- Turns a toy motor's drive through a right angle and passes it on: 4.25 to 1 in, 4.44 to 1 out.
- Datum: its own axis is Z; the motor's axis crosses it square at Z 0.
- Motor pinion: 8 teeth, module 0.3, shift +0.4, tips 3.2 mm across. Toothed from 6.2 to 3.0 mm off the datum axis, then a plain 1.7 mm end reaching to 2.4 mm.
- Driven wheel: 40 teeth, module 0.3, shift -0.4, from Z -0.5 to 0.5, its axis 7.29 mm away.
- Runs on a fixed 1 mm steel pin between faces at Z -2.77 and Z 1.7.
- 2,100 rpm; 0.28 N mm when stalled; no oil.
- 100,000 a year.

4.25 x 8 makes 34 crown teeth and 40 / 4.44 makes a pinion of 9, and I mould both in one piece of PA6, which runs dry on steel. At module 0.3 the crown's pitch radius is 5.1 mm, so the teeth lie from 4.8 to 5.4 mm. They are kept that short because a crown tooth changes shape along its length.

The motor's pinion reaches inward over the disc, so the disc's face lies at Z -1.8, 0.2 mm under the pinion's tips. The small pinion's tip radius is 1.76 mm, clear of the motor pinion's end at 2.4 mm.

The meshing force pushes the gear toward -Z. A 2.8 mm thrust hub there ends 0.02 mm from its face, so the depth of mesh is set on that side. The slack, 0.2 mm, is at the other end. The bore is 1.08 mm.

The model, in CadQuery:

```python
"""Crown gear."""

from math import acos, cos, degrees, pi, radians, sin, tan
import cadquery as cq

MODULE = 0.3
PRESSURE_ANGLE = 20
SHIFT = 0.4  # plus on the pinions
PINION_ADDENDUM, DEDENDUM = 0.95, 1.45  # in modules
CROWN_BACKLASH = 0.06  # comes off the wheel's teeth
MOTOR_TEETH = 8
CROWN_TEETH = 34
PINION_TEETH = 9
AXLE_D, AXLE_PLAY, AXLE_BOSS_D = 1, 0.08, 2.8
CROWN_Z = (-2.75, -2.6, -1.8, 1.5)  # thrust hub, back, face, end of the pinion
CROWN_RIM, CROWN_TIP = (4.8, 5.4), -0.97


def half_tooth(teeth, shift, radius):
    """Half the angle that an involute tooth takes up at this radius, in degrees."""
    alpha, pitch = radians(PRESSURE_ANGLE), MODULE * teeth / 2
    local = acos(min(pitch * cos(alpha) / radius, 1))
    thickness = MODULE * (pi / 2 + 2 * shift * tan(alpha))
    return degrees(thickness / (2 * pitch) + tan(alpha) - alpha - tan(local) + local)


def gear_profile(teeth, shift, z):
    """An involute spur gear with one tooth on +X; under the base circle the flanks are radial."""
    pitch = MODULE * teeth / 2
    tip, root = pitch + MODULE * (shift + PINION_ADDENDUM), pitch + MODULE * (shift - DEDENDUM)
    base = pitch * cos(radians(PRESSURE_ANGLE))
    middle = (base + tip) / 2

    def at(radius, flank, tooth):
        angle = radians(360 * tooth / teeth + flank * half_tooth(teeth, shift, radius))
        return radius * cos(angle), radius * sin(angle)

    profile = cq.Workplane("XY", origin=(0, 0, z)).moveTo(*at(root, -1, 0))
    for k in range(teeth):
        profile = (
            profile.lineTo(*at(base, -1, k))
            .threePointArc(at(middle, -1, k), at(tip, -1, k))
            .lineTo(*at(tip, 1, k))
            .threePointArc(at(middle, 1, k), at(base, 1, k))
            .lineTo(*at(root, 1, k))
        )
        if k < teeth - 1:
            profile = profile.lineTo(*at(root, -1, k + 1))
    return profile.close()


def crown_tooth(radius):
    """The section of a crown tooth on +X: the rack that rolls with the motor's pinion at this radius."""
    rolling = radius * MOTOR_TEETH / CROWN_TEETH
    slope = tan(acos(MODULE * MOTOR_TEETH / 2 * cos(radians(PRESSURE_ANGLE)) / rolling))
    half = rolling * radians(180 / MOTOR_TEETH - half_tooth(MOTOR_TEETH, SHIFT, rolling)) - CROWN_BACKLASH / 2
    levels = [(z, half - slope * (z + rolling)) for z in (CROWN_TIP, CROWN_Z[2] + 0.2)]
    levels.append((CROWN_Z[2] - 0.1, levels[-1][1]))
    return [(way * w, z) for way in (1, -1) for z, w in levels[::way]]


hub, back, face, end = CROWN_Z
inner, outer = CROWN_RIM

tooth = (
    cq.Workplane("YZ", origin=(inner, 0, 0))
    .polyline(crown_tooth(inner))
    .close()
    .workplane(offset=outer - inner)
    .polyline(crown_tooth(outer))
    .close()
    .loft(ruled=True)
)
teeth = (
    cq.Workplane("XY")
    .polarArray(0, 0, 360, CROWN_TEETH)
    .eachpoint(lambda loc: tooth.val().moved(loc))
)
boss = cq.Workplane("XY", origin=(0, 0, hub)).circle(AXLE_BOSS_D / 2).extrude(back - hub)
pinion = gear_profile(PINION_TEETH, SHIFT, face).extrude(end - face)

result = (
    cq.Workplane("XY", origin=(0, 0, back))
    .circle(outer + 0.1)
    .extrude(face - back)
    .union(boss)
    .union(teeth)
    .union(pinion)
    .faces(">Z")
    .workplane(origin=(0, 0, end))
    .hole(AXLE_D + AXLE_PLAY)
)
```
